For a humanoid robot that greets people and carries shopping, design the right hand: it shakes hands and holds a 2 kg bag by its handle, but need not grip small things. It mounts under a wrist plate with a 12 mm centre hole and four M3 screws on a 24 mm circle, at 45° to the fore-and-aft direction, which reach 5 mm below the plate. With the arm hanging, the palm looks toward the body and the thumb points forward; to carry a bag the wrist turns the hand inward by about 45°. It should feel about as large as a small adult's hand, and its fingertips should reach at least 120 mm below the plate. People touch it, in dry rooms, and the screws may be undone for service. The firm makes 50 robots a year, each with one right hand.

Nothing has to be gripped actively, so the fingers are fixed and the hand is one piece without motors. PA12, printed from powder, gives the free shape and a surface that can be smoothed and painted.

The palm is 72 mm across. Four fingers curl gently toward it; the longest ends about 139 mm below the plate, the little one about 128 mm. The thumb lies in front of them and is swung out for a handshake: a hand is 25 to 30 mm thick, and a thumb close beside the index finger would leave a gap of at most about 14 mm. Its tip stands about 25 mm further forward than that, which opens the gap there to over 30 mm. With the hand turned inward by 45°, the finger ends slope upward and hold a handle.

The worst case is the whole bag at one fingertip, about 60 mm from the finger's root: 19.6 N × 60 mm = 1,180 N mm. Even taken in full at the first knuckle groove, where 6.5 mm of radius remains, that is about 5.5 MPa, low for PA12.

A 46 mm flange, 4 mm thick, spreads the load at the wrist, and an 11.6 mm spigot centres it. Four 4 mm holes take threaded inserts, since screws cut straight into nylon would wear with repeated service.

The part in CadQuery (millimetres):

```python
"""Right hand. z = 0 lies on the wrist's axis, 47 above the underside of the wrist plate; -y is forward. The tables and functions draw the left hand, with +x away from the body; the mirrored result has +x toward it."""

import math
import cadquery as cq

HAND_BASE, HAND_CIRCLE, HAND_FLANGE = -47, 24, (46, 4)
PALM_ROWS = [(-134, 4, 22, -34, 34, 4, 0), (-116, 0, 23, -36, 36, 3.2, 0), (-92, -7, 23, -34, 34, 2.8, 0), (-70, -13, 19, -26, 26, 2.4, 0), (-58, -16, 16, -19, 19, 2.1, 0), (-49, -17, 17, -18, 18, 2, 0)]
FINGER = [(13, -124, 7), (13, -138, 7.2), (11.5, -151, 7.3), (7, -163, 6.6), (0, -172, 6.6), (-9, -178.5, 6), (-21, -183, 5.5)]  # x, z, radius
FINGERS = [(-24, 0.96), (-8, 1), (8, 0.95), (24, 0.8)]  # y, and length against the middle finger
THUMB = [(4, -6, -66, 8), (-2, -21, -78, 12), (-7, -38, -88, 10.5), (-9, -53, -99, 9), (-9, -62, -111, 9), (-8, -67, -123, 7.8), (-7, -69, -137, 7)]  # x, y, z, radius; swung out to let another hand in
FINGER_KNUCKLES, THUMB_KNUCKLES = (0.35, 0.6, 0.8), (0.55, 0.78)  # as shares of the length
GROOVE = (1, 0.7)  # width and depth of a seam that is only sunk in


def section(z, x0, x1, y0, y1, n, mid):
    """The outline at height z, widest at y = mid. n: 2 an ellipse, 3 full, 6 nearly square."""
    x, half, edges = (x0 + x1) / 2, (x1 - x0) / 2, []
    for high in (y1 - mid, y0 - mid):
        turns = [k * math.pi / 200 for k in range(201)]
        rise = [abs(math.sin(t)) ** (2 / n) if 0 < k < 200 else 0 for k, t in enumerate(turns)]
        fine = [(x + half * math.copysign(abs(math.cos(t)) ** (2 / n), math.cos(t)), mid + high * r) for t, r in zip(turns, rise)]
        run = [0]
        for a, b in zip(fine, fine[1:]):
            run.append(run[-1] + math.dist(a, b))
        spots = [(sum(r <= s for r in run) - 1, s) for s in [run[-1] * k / 12 for k in range(1, 12)]]
        between = [[a + (b - a) * (s - run[i]) / (run[i + 1] - run[i]) for a, b in zip(fine[i], fine[i + 1])] for i, s in spots]
        ways = [cq.Vector(0, math.copysign(run[-1] / 12, way * high), 0) for way in (1, -1)]
        points = [cq.Vector(*p, z) for p in (fine[0], *between, fine[-1])]
        edges.append(cq.Edge.makeSpline(points, tangents=ways, parameters=list(range(13)), scale=False))
    return cq.Wire.assembleEdges(edges)


def even(rows):
    """Rows at even steps, on curves that pass through the given ones and never overshoot them."""
    steps = [math.hypot(b[0] - a[0], max(abs(v - u) for u, v in zip(a[1:5], b[1:5]))) for a, b in zip(rows, rows[1:])]
    rates = [[(v - u) / h for u, v in zip(a, b)] for a, b, h in zip(rows, rows[1:], steps)]
    slopes = [rates[0], *([2 * p * q / (p + q) if p * q > 0 else 0 for p, q in zip(a, b)] for a, b in zip(rates, rates[1:])), rates[-1]]
    out, count = [], min(max(round(sum(steps) / 11), 3 * len(rows) // 2, 12), 40)
    for i in range(count):
        s, k = i * sum(steps) / (count - 1), 0
        while k < len(steps) - 1 and s > steps[k]:
            s, k = s - steps[k], k + 1
        t, h = s / steps[k], steps[k]
        out.append([(1 + 2 * t) * (1 - t) ** 2 * a + t * (1 - t) ** 2 * h * p + t * t * (3 - 2 * t) * b + t * t * (t - 1) * h * q
                    for a, b, p, q in zip(rows[k], rows[k + 1], slopes[k], slopes[k + 1])])
    return out


def body(rows):
    """A smooth solid through rows."""
    return cq.Workplane(obj=cq.Solid.makeLoft([section(*r) for r in even(rows)]))


def digit(knots, knuckles):
    """A finger lofted through rings along knots (x, y, z, radius), with a round tip and a seam at each knuckle."""
    path, (width, depth) = cq.Edge.makeSpline([cq.Vector(*k[:3]) for k in knots]), GROOVE
    tip = knots[-1][3] / path.Length()

    def across(t):
        way = path.tangentAt(t)
        return cq.Workplane(cq.Plane(path.positionAt(t), cq.Vector(0, 1, 0).cross(way), way))

    def radius(t):
        i, f = divmod(min(t, 0.999) * (len(knots) - 1), 1)
        return (knots[int(i)][3] * (1 - f) + knots[int(i) + 1][3] * f) * math.sqrt(1 - 0.8 * max(0, (t - 1 + tip) / tip) ** 2)

    rings = [across(k / 24).circle(radius(k / 24)).val() for k in range(25)]
    finger = cq.Workplane(obj=cq.Solid.makeLoft(rings))
    for t in knuckles:
        finger = finger.cut(across(t).circle(radius(t) + 2).circle(radius(t) - depth).extrude(width / 2, both=True))
    return finger


def make_left_hand():
    """A passive hand with slightly curled fingers; its palm looks inward, its thumb forward."""
    x0, z0, _ = FINGER[0]
    hand = body(PALM_ROWS)
    for y, length in FINGERS:
        hand = hand.union(digit([(x0 + (x - x0) * length, y, z0 + (z - z0) * length, r) for x, z, r in FINGER], FINGER_KNUCKLES))
    hand = hand.union(digit(THUMB, THUMB_KNUCKLES))

    base = cq.Workplane("XY", origin=(0, 0, HAND_BASE))
    flange = base.circle(HAND_FLANGE[0] / 2).extrude(-HAND_FLANGE[1]).faces("<Z").chamfer(1)
    spigot = base.circle(11.6 / 2).extrude(3).faces(">Z").chamfer(0.5)
    screws = base.polarArray(HAND_CIRCLE / 2, 45, 360, 4).circle(4 / 2).extrude(-7.5)
    return hand.union(flange.union(spigot)).cut(screws)


result = make_left_hand().mirror("YZ")
```
